An end washer clamps a bronze pump impeller onto its shaft and closes the hub against water. Measured from the floor of the hub's front socket, the socket is 29 mm across and 5 mm deep, with the last 1.1 mm flared; the floor has a 22.2 mm bore with a keyway, and the shaft ends 1 mm below it. A 3/8-16 screw, 25.4 mm long and tightened to 15 N m, passes through the washer into the shaft, with a copper sealing ring of 10 x 14 x 1 mm under its head, and a 26 x 1.5 mm O-ring must seal the socket. The washer stands in the inlet flow, in water of up to 105 °C and 12 bar. 3,000 a year are required.

Two jobs meet here: passing the screw's clamp to the hub, and keeping water from the shaft's end. Stainless steel 303 doesn't rust in the flow and turns well from bar.

The 28.9 mm outside enters the 29 mm socket with 0.1 mm of play. The inner face bears on the socket's floor, metal on metal, and as the shaft stops 1 mm short, the whole clamp reaches the hub. That is about 15 / (0.2 × 0.009525) = 7.9 kN on some 221 mm², or 36 MPa when cold, and about twice that at 105 °C.

The O-ring's groove has a 26.7 mm root, which leaves 1.15 mm for the 1.5 mm cord, a squeeze of 23%. It lies 1.4 to 3.4 mm from the inner face, within the 3.9 mm of socket that are parallel.

With the washer 9.5 mm thick, the screw still enters the shaft by 25.4 − 1 − 9.5 − 1 = 13.9 mm, about one and a half diameters. The bore is 10 mm, and the front rim has a 2 mm chamfer.

The part in FreeCAD (millimetres):

```python
"""Impeller washer."""

import FreeCAD as App
import Part
from FreeCAD import Vector

HUB_SOCKET = 29
HUB_SOCKET_PLAY = 0.1
HUB_GROOVE = (26.7, 2)
HUB_SPIGOT_D = HUB_SOCKET - HUB_SOCKET_PLAY
SLEEVE_MOUTH = 0.4
WASHER_GROOVE_AT = 2.4
IMPELLER_WASHER_BORE, IMPELLER_WASHER_THICK, IMPELLER_WASHER_EDGE = 10, 9.5, 2


def ring(bore, outside, thick):
    return Part.makeCylinder(outside / 2, thick).cut(Part.makeCylinder(bore / 2, thick))


def oring_groove(root, wide):
    """The room of an O-ring's groove round a spigot, about its middle."""
    return ring(root, root + 2 * wide, wide).translated(Vector(0, 0, -wide / 2))


washer = ring(IMPELLER_WASHER_BORE, HUB_SPIGOT_D, IMPELLER_WASHER_THICK)
for end, edge in ((0, SLEEVE_MOUTH), (IMPELLER_WASHER_THICK, IMPELLER_WASHER_EDGE)):
    rim = [
        e for e in washer.Edges
        if isinstance(e.Curve, Part.Circle)
        and abs(e.Curve.Radius - HUB_SPIGOT_D / 2) < 1e-4
        and abs(e.Curve.Center.z - end) < 1e-4
    ]
    washer = washer.makeChamfer(edge, rim)
washer = washer.cut(oring_groove(*HUB_GROOVE).translated(Vector(0, 0, WASHER_GROOVE_AT)))

result = washer
Part.show(result)
```
